Once a motor slot is full of wire, its mouth must be closed so that no strand touches the iron lips or gets out to the rotor. Radii are from the shaft axis. The mouth is 2.6 mm wide from the 55 mm bore out to 56 mm, then opens to 4.5 mm at 57 mm, where a 0.25 mm film lining begins on both flanks; each flank leans 5 degrees outward from the slot's middle. The rotor's surface passes at 54.2 mm. The core is 49.35 mm long, and its lining stands 5 mm out at each end. The supply is 600 V, and 288,000 are needed a year.

A flat strip across the mouth would leave an open seam along each edge of the lining. This wedge is a U instead. Its legs run inside the lining from radius 57 to 61 mm, so any path from wire to iron has to creep through a 4 mm lap.

The round back settles between the lips at radius 55.6 mm. That is 0.6 mm back from the bore and about 1.4 mm clear of the rotor. Polyester laminate of 0.35 mm is stiff enough to be pushed in lengthwise behind the coil. It is cut on a steel-rule die and folded hot. The length is 59.35 mm, level with the lining at both ends.

CAD program (build123d, mm):

```python
"""Slot wedge."""

import math
from build123d import *

SHEET_T, ACTIVE_SHEETS = 0.35, 141
ACTIVE_L = ACTIVE_SHEETS * SHEET_T
SLOTS = 36
SLOT_PITCH = 360 / SLOTS
TOOTH_W = 5.5
LINER_T, LINER_OVERHANG = 0.25, 5
WEDGE_T, WEDGE_CENTRE_R, WEDGE_END_R = 0.35, 57.6, 61  # a U-shaped cap on the slot's lips, whose legs lap the liner by 4


def polar(radius, degrees):
    return radius * math.cos(math.radians(degrees)), radius * math.sin(math.radians(degrees))


FLANK_SIN, FLANK_COS = polar(1, SLOT_PITCH / 2)[::-1]


def slot_half_width(r, inset=0):
    return (r * FLANK_SIN - TOOTH_W / 2 - inset) / FLANK_COS


def wedge_round_r(inset):
    return WEDGE_CENTRE_R * FLANK_SIN - TOOTH_W / 2 - inset


def wedge_section():
    """A U inside the liner, with its round back in the slot's mouth."""
    with BuildSketch() as section:
        for inset, end_r, mode in ((LINER_T, WEDGE_END_R, Mode.ADD), (LINER_T + WEDGE_T, WEDGE_END_R + 1, Mode.SUBTRACT)):
            r, half = wedge_round_r(inset), slot_half_width(end_r, inset)
            x, y = WEDGE_CENTRE_R - r * FLANK_SIN, r * FLANK_COS
            with BuildLine():
                ThreePointArc((x, -y), (WEDGE_CENTRE_R - r, 0), (x, y))
                Polyline((x, y), (end_r, half), (end_r, -half), (x, -y))
            make_face(mode=mode)
    return section.sketch


with BuildPart() as wedge:
    with BuildSketch(Plane.XY.offset(-LINER_OVERHANG)):
        add(wedge_section())
    extrude(amount=ACTIVE_L + 2 * LINER_OVERHANG)

result = wedge.part
```
